Lifting a yoke by 17 mm releases the vacuum of a glass lifter. This part rides on the yoke and lets a sprung knob lock it at both ends of its travel.

Heights are from the yoke's top face.
- Yoke: has a 4.5 mm bore, 12 mm deep, crossed by a 2.5 mm pin at -6.5 mm.
- Two valve sleeves, 22 mm across, end flush with the yoke's top. Their centres are 14.5 mm from this part's axis. They must not lift out.
- Guide: a fixed block above with a 7.2 mm bore, from 18 to 38 mm when the yoke is down. The mouth is countersunk to 11 mm, at 90 degrees.
- Knob: a 4 mm pin enters from the side, 28 mm up with the yoke down, and ends 0.5 mm past the bore's axis. The valves' travel varies by a few tenths.
- Load: 200 N from a careless hand. Rain, no grease.
- 300 a year.

The part slides ungreased in the rain, so I turn it from 303 stainless, which also machines easily.

The rod is 7 mm, free in the guide, and 36 mm long. With the yoke down it ends 2 mm below the top of the guide, and it never leaves the bore. Two cross holes at 11 and 28 mm are one travel apart, so the knob's pin finds one at each end. They are 4.8 mm for a 4 mm pin, and that play takes up the valves' variation. At the holes 7.7 mm² of steel is left, which gives 26 MPa on average at 200 N.

At the foot is an 11 mm collar. It overlaps the edge of each valve sleeve by about 2 mm and keeps both in the yoke. Above, it tapers at 45 degrees into the guide's countersink, so it doesn't shorten the travel.

A 4.46 mm spigot, 11 mm long, drops into the yoke, where the cross pin holds it. The rod is weakest at this pin's hole: 5.1 mm² is left, and 200 N down on the locked yoke gives 39 MPa on average, well under 303's yield of about 200 MPa.

The model, in CadQuery:

```python
"""Lock rod."""

import cadquery as cq

VALVE_TRAVEL = 17
BLOCK = (28, 48, 20)
BLOCK_Z = (38, -43)
SEAL_T = 1
STEM_LOW, STEM_HIGH = BLOCK_Z[1] + BLOCK[2] / 2 + SEAL_T, BLOCK_Z[0] - BLOCK[2] / 2 - SEAL_T
SLIDE_LENGTH = STEM_HIGH - STEM_LOW - VALVE_TRAVEL
YOKE = (27, 53, 36)
YOKE_LOW = STEM_LOW + SLIDE_LENGTH - YOKE[2]
YOKE_PIN_Z = 29.5
YOKE_PIN = (2.5, 24)
ROD_D = 7
ROD_LENGTH = 36
ROD_COLLAR = 11
ROD_SPIGOT = (4.5, 11)
LOCK_HOLE = 4.8

ROD_HOLES = [BLOCK_Z[0] - YOKE_LOW - YOKE[2] - lift for lift in (VALVE_TRAVEL, 0)]  # for release and for suction
ROD_PIN_Z = YOKE_PIN_Z - YOKE[2]
RUN_CLEAR = 0.04

r, collar, spigot, foot = ROD_D / 2, ROD_COLLAR / 2, (ROD_SPIGOT[0] - RUN_CLEAR) / 2, -ROD_SPIGOT[1]
part = (
    cq.Workplane("XZ")
    .polyline([
        (0, foot),
        (spigot - 0.4, foot),
        (spigot, foot + 0.4),
        (spigot, 0),
        (collar, 0),
        (collar, 0.7),
        (r, 0.7 + collar - r),
        (r, ROD_LENGTH - 0.8),
        (r - 0.8, ROD_LENGTH),
        (0, ROD_LENGTH),
    ])
    .close()
    .revolve(360, (0, 0, 0), (0, 1, 0))
)
lock_holes = (
    cq.Workplane("YZ")
    .pushPoints([(0, z) for z in ROD_HOLES])
    .circle(LOCK_HOLE / 2)
    .extrude(ROD_COLLAR, both=True)
)
pin_hole = (
    cq.Workplane("YZ")
    .center(0, ROD_PIN_Z)
    .circle(YOKE_PIN[0] / 2)
    .extrude(ROD_COLLAR, both=True)
)

result = part.cut(lock_holes).cut(pin_hole)
```
